A stabilised camera head stands on rubber mounts over a drone's deck. This part joins the head's adapter to the mounts.

All positions are from the pan axis, y backward. The four mounts are at x = ±72, y = ±64. At each, a 22 mm rubber ring bears on either face, the upper one with an 11 mm locating collar, and a 7 mm sleeve runs through with room to move. The adapter stands above on four 8 mm spacers at x = ±29, y = -28 and +42, held by M4 screws from below. The deck is 7.5 mm under this part. In the worst manoeuvre one mount pushes up or down with 280 N. Weight up here counts, and so does stiffness. 60 needed a year.

Everything lies in one plane, so I cut it from flat sheet. The 280 N ask for 4 mm aluminium.

The shape is a frame, 74 x 98 mm, under the adapter, with a 26 mm wide arm running diagonally to each mount. Where an arm meets the frame, 37 mm from its mount, the section is about 28 mm wide. The stress is 280 x 37/74 = 140 MPa, half of the alloy's yield. Blends of 25 mm radius keep the corners from adding much to that.

The middle carries little, so a 44 x 84 mm window takes it out. It leaves side bars of 15 mm, wide enough for the spacers, and end bars of 7 mm. The mounts' holes are 11 mm, to suit the collars, which leaves 2 mm round the sleeve. The adapter's holes are 4.5 mm, and button heads fit in the space over the deck.

CAD program (build123d, mm):

```python
"""Gimbal plate."""

import math
from build123d import *

CLEAR = {2: 2.4, 3: 3.4, 4: 4.5, 5: 5.5}
MOUNT_T = 4
DAMPER_X, DAMPER_Y, DAMPER_EAR = 72, 64, 13
RING_COLLAR_D = 11
MOUNT_SIZE = (74, 98)
MOUNT_WINDOW = (44, 84)
MOUNT_BLEND = 25
ADAPTER_Y = 7
ADAPTER_POSTS = (58, 70)
SIDES = (1, -1)


def grid(width, length, x=0, y=0):
    return [(x + i * width / 2, y + j * length / 2) for j in SIDES for i in SIDES]


ADAPTER_HOLES = grid(*ADAPTER_POSTS, y=ADAPTER_Y)

with BuildPart() as plate:
    with BuildSketch() as outline:
        Rectangle(*MOUNT_SIZE)
        for side in SIDES:
            SlotOverall(2 * (math.hypot(DAMPER_X, DAMPER_Y) + DAMPER_EAR), 2 * DAMPER_EAR, rotation=side * math.degrees(math.atan2(DAMPER_Y, DAMPER_X)))
        fillet(outline.vertices().filter_by(lambda v: math.hypot(v.X, v.Y) < DAMPER_X), MOUNT_BLEND)
        RectangleRounded(*MOUNT_WINDOW, 10, mode=Mode.SUBTRACT)
    extrude(amount=MOUNT_T)
    with Locations(grid(2 * DAMPER_X, 2 * DAMPER_Y)):
        Hole(RING_COLLAR_D / 2)
    with Locations(ADAPTER_HOLES):
        Hole(CLEAR[4] / 2)

result = plate.part
```
